Staff start, pause and send off a driverless truck from a small panel on its sloping brow. Design the piece that holds the buttons and display in the steel cover.

1. Five push buttons with 16 mm barrels and 19 mm heads that stand 5 mm high; nuts 19 across flats go on from behind.
2. One status display: face 100 × 16 × 2 mm, body 94 × 11 × 14 behind it.
3. The cover's opening is 51 mm long and widens upward from 248 to 304 mm, measured before its corners are rounded by 21.5 mm at the bottom and 9.5 at the top. Threads for M4 screws lie 153 mm to each side of its centre and 6 mm above it.
4. A key switch's head begins 193 mm to one side.
5. A carton or sleeve that brushes over the brow must not press a button.
6. 300 a year; a small mould is allowed.

To guard the buttons, the piece is a tray: its floor lies 12 mm below the cover's surface, so the 5 mm heads stay 7 mm under it. A tray with rounded corners, a lip and many openings comes out of one small mould in a single shot, so it is moulded in black ABS.

The lip is 3 mm thick and 60 mm long, and about 343 mm across at its widest. It covers the edge of the opening and carries the two screw holes, and it stays about 27 mm clear of the key switch. The floor is also 3 mm and the side walls 2.4. The walls have 1.5 degrees of draft, and inside corners are rounded at 1.5 mm, and at 1.2 under the lip to clear the opening's edge, so the part releases and fills evenly.

The buttons stand in a row at 46 mm pitch, 10 mm below the centre, which leaves room for their nuts and for fingers. The display's slot lies 11 mm above the centre, 0.3 mm clear all round; the display's face covers its edge.

The part in CadQuery (millimetres):

```python
"""Console."""

import math
import cadquery as cq

SIDES = (-1, 1)
THIN = 3
CLEAR = {3: 3.4, 4: 4.5, 5: 5.5, 6: 6.6, 8: 9, 10: 11, 12: 13.5, 16: 17.5}
CONSOLE_W = (292, 244)
CONSOLE_L = 44
CONSOLE_DEEP = 12
CONSOLE_LIP = 3
CONSOLE_SCREW = (153, 6)
CONSOLE_LIP_W, CONSOLE_LIP_L = (354, 290), 60
CONSOLE_WALL = 2.3
INSIDE_R = 1.5
LIP_R = 1.2
BUTTONS, BUTTON_PITCH, BUTTON_D, BUTTON_V = 5, 46, 16, -10
DISPLAY_V = 11
DISPLAY_BODY = (94, 11, 14)
MOULD_DRAFT = 1.5


def tan(degrees):
    return math.tan(math.radians(degrees))


def outline(widths, length, radii, inset=0):
    """A trapezoid with rounded corners, its sides moved inwards; widths and radii are given back first."""
    slope = (widths[0] - widths[1]) / 2 / length
    side = inset * math.hypot(1, slope)
    back = widths[0] / 2 - slope * inset - side
    front = widths[1] / 2 + slope * inset - side
    v = length / 2 - inset
    return (
        cq.Sketch()
        .polygon([(-front, -v), (front, -v), (back, v), (-back, v), (-front, -v)])
        .vertices("<Y")
        .fillet(radii[1] - inset)
        .reset()
        .vertices(">Y")
        .fillet(radii[0] - inset)
        .reset()
    )


def drafted(inset, low, high):
    """A prism with the console's outline at its top, that narrows downwards."""
    bottom, top = [
        outline(CONSOLE_W, CONSOLE_L, (6, 18), inset + (high - z) * tan(MOULD_DRAFT)).moved(cq.Location((0, 0, z)))
        for z in (low, high)
    ]
    return cq.Workplane("XY").placeSketch(bottom, top).loft(ruled=True)


def rim(z):
    """The edges of the tray at that height, without those of the lip around it."""
    u, v = 160, CONSOLE_LIP_L / 2 - 3
    return cq.selectors.BoxSelector((-u, -v, z - 0.1), (u, v, z + 0.1), boundingbox=True)


CONSOLE_SCREWS = [(side * CONSOLE_SCREW[0], CONSOLE_SCREW[1]) for side in SIDES]
BUTTON_ROW = [((k - (BUTTONS - 1) / 2) * BUTTON_PITCH, BUTTON_V) for k in range(BUTTONS)]


def console_form():
    """The solid console: its lip, and the tray below it."""
    return (
        cq.Workplane("XY")
        .placeSketch(outline(CONSOLE_LIP_W, CONSOLE_LIP_L, (8, 24)))
        .extrude(CONSOLE_LIP)
        .union(drafted(-CONSOLE_WALL, -CONSOLE_DEEP - THIN, 0))
        .edges(rim(0))
        .fillet(LIP_R)
        .faces("<Z")
        .edges()
        .fillet(INSIDE_R + CONSOLE_WALL)
    )


console = (
    console_form()
    .cut(drafted(0, -CONSOLE_DEEP, CONSOLE_LIP))
    .edges(rim(-CONSOLE_DEEP))
    .fillet(INSIDE_R)
    .edges(rim(CONSOLE_LIP))
    .fillet(LIP_R + CONSOLE_WALL)
)

buttons = (
    cq.Workplane("XY")
    .pushPoints(BUTTON_ROW)
    .circle((BUTTON_D + 0.3) / 2)
    .extrude(-CONSOLE_DEEP - THIN)
)
screws = (
    cq.Workplane("XY")
    .pushPoints(CONSOLE_SCREWS)
    .circle(CLEAR[4] / 2)
    .extrude(CONSOLE_LIP)
)
display = (
    cq.Workplane("XY", origin=(0, DISPLAY_V, -CONSOLE_DEEP))
    .placeSketch(cq.Sketch().rect(DISPLAY_BODY[0] + 0.6, DISPLAY_BODY[1] + 0.6).vertices().fillet(1.3).reset())
    .extrude(-THIN)
)

result = console.cut(buttons).cut(screws).cut(display)
```
